- Two posts hold a sheet-steel screen over the electrical cabinet on a harvester's deck.
- Datum: the deck frame's top. Both posts stand on it, on steel beams, 494 mm apart.
- A cross rail, 38.1 mm square, lies on the posts with its underside 1,116 mm up. It covers one post's top fully, but only 15 mm of the other's.
- That other post's foot overhangs the side of its beam by 1.9 mm, and the beam's edge under it is rounded to 12.7 mm.
- A 1.9 mm guard sheet, upright and square to the screen, is welded to the same post's side from 26 to 666 mm up, and to a canopy post 357 mm behind it.
- The screen is 1.9 mm sheet, 770 mm wide. It lies flat against the front of the posts and the rail, from 661 mm upward.
- Worst load: a person leans on the top with 500 N, all on one post.
- Wet, outdoors; the frame is welded and painted as a whole.
- Needed: two a year.

A person leans on the rail, whose top is 38 mm above the post's. As a free-standing cantilever, one post then sees 500 N × 1,154 mm = 577 N m at its foot. A 38.1 mm square tube with a 2.4 mm wall has a section modulus of about 3,570 mm³, which gives 162 MPa. S355 leaves a factor of more than two, before the other post and the cross rail help.

That holds for a foot that is welded all round. The post that overhangs its beam sits flat on only 23.5 mm of its 38.1 mm, which leaves about 2,140 mm³. Standing free, it would see 270 MPa there, a factor of only 1.3. But the guard sheet lies in line with the push and holds this post up to 666 mm. Above the sheet the lever is 488 mm, which gives 244 N m and 68 MPa, a factor of five. Even if the foot took nothing, the sheet would see 500 N × 808 mm = 404 N m about its middle. Over its depth of 640 mm that is under 4 MPa, and it would buckle only at about 6 MPa. So the foot needs no plate, and the gap under its overhanging wall stays open to drain the tube.

Square tube gives the screen a flat face to lie on, and it is as wide as the rail above. Both ends are sawn square at 1,116 mm: the foot is welded to its beam, and the top to the rail. The rail in the brief would leave 23 mm of one post's top open to rain, so the rail's designer is asked to make it 23 mm longer at that end, flush with the post's side. Welded all round, it then closes both tops, and the two posts stay alike.

It has no holes. The screen and rail are welded on, and with two posts a year there is no reason to make anything more of it than a cut length.

The part in CadQuery (millimetres):

```python
"""Screen post."""

import cadquery as cq

W = 38.1
WALL = 2.4
DECK = 1034
SCREEN_Z = (1690, 2150)

length = SCREEN_Z[1] - DECK
inside = W - 2 * WALL

outer = cq.Sketch().rect(W, W).vertices().fillet(2 * WALL)
inner = cq.Sketch().rect(inside, inside).vertices().fillet(WALL)

result = (
    cq.Workplane("XY")
    .placeSketch(outer)
    .extrude(length)
    .cut(cq.Workplane("XY").placeSketch(inner).extrude(length))
)
```
